Three battery packs hang under the deck of a chassis that slides into a tubular hull. Design what carries them. Distances s run aft from the section's front face; heights and radii are from the hull's axis; mm.

- Packs: half-round, flat side up at the axis, radius 75.6, 50 long, 0.9 kg each, in a row from s = 196 to 346. Foam takes up 1.4 round them.
- Half-round end plates, 3 thick and 76.9 in radius, stand at s = 191.6 and 347.4 (front faces). Each has a tab at the keel, 12 wide, that reaches to radius 78.5.
- Two rails, their outer faces 77 to each side, from height 0 to 10, with M3 threads at height 5, s = 198 and 344.
- Everything, screw heads included, must pass a ring of radius 82.
- Dry; 3 a year.

The packs are half-round, so a half-round trough holds them over their whole length and wastes least of the hull. I roll it from 1.5 mm 5052 sheet, cut by laser with all its holes.

The inside radius is 77 mm: the packs' 75.6 plus 1.4 of foam, and also exactly the rails' outer faces. Above the half circle the sheet carries on straight for 10 mm, so it lies flat against the rails and takes four M3 screws through 3.4 mm holes. The packs weigh 26 N together, under 7 N a screw.

Outside, the trough has a radius of 78.5 mm. A button head adds 1.65, so the widest point is about 80.4 mm from the axis and passes the ring.

Two slots at the keel, 3.2 × 12.6 mm, take the end plates' tabs and fix them along the hull without screws. The sheet runs 6 mm past each plate, which leaves metal round the slots.

CAD program (OpenSCAD, mm):

```openscad
// Payload tray.

$fn = 96;

HULL_R = 100;
CLEAR_3 = 3.4;
DISC_T = 3;
RAIL = 10;
RAIL_Y = 72;
TRAY_R = RAIL_Y + RAIL / 2;
TRAY_T = 1.5;
TAB_W = 12;
TAB_PLAY = 0.2;
PACK_L = 50;
FOAM_FITTED = 1.4;
PACKS = [196, 3];  // the first pack's place, and how many
DIVIDERS = [PACKS[0] - FOAM_FITTED - DISC_T, PACKS[0] + PACKS[1] * PACK_L + FOAM_FITTED];

// Places from start to end, about a step apart.
function spread(start, end, step) =
    let (count = max(round((end - start) / step), 1))
    [for (k = [0 : count]) round(start + (end - start) * k / count)];

start = DIVIDERS[0] - 6;
end = DIVIDERS[1] + DISC_T + 6;
tray_screws = spread(start + 12, end - 12, 250);

module trough_profile() {
    difference() {
        circle(TRAY_R + TRAY_T, $fn = 360);
        circle(TRAY_R, $fn = 360);
        translate([-2 * TRAY_R, 0])
            square([4 * TRAY_R, 2 * TRAY_R]);
    }
    for (side = [-1, 1])
        translate([side * (TRAY_R + TRAY_T / 2), RAIL / 2])
            square([TRAY_T, RAIL], center = true);
}

difference() {
    translate([start, 0, 0])
        rotate([90, 0, 90])
            linear_extrude(end - start)
                trough_profile();

    for (s = tray_screws)
        translate([s, 0, RAIL / 2])
            rotate([90, 0, 0])
                cylinder(h = 2 * HULL_R, d = CLEAR_3, center = true);

    for (s = DIVIDERS)
        translate([s + DISC_T / 2, 0, -TRAY_R])
            cube([DISC_T + TAB_PLAY, TAB_W + 3 * TAB_PLAY, 10], center = true);
}
```
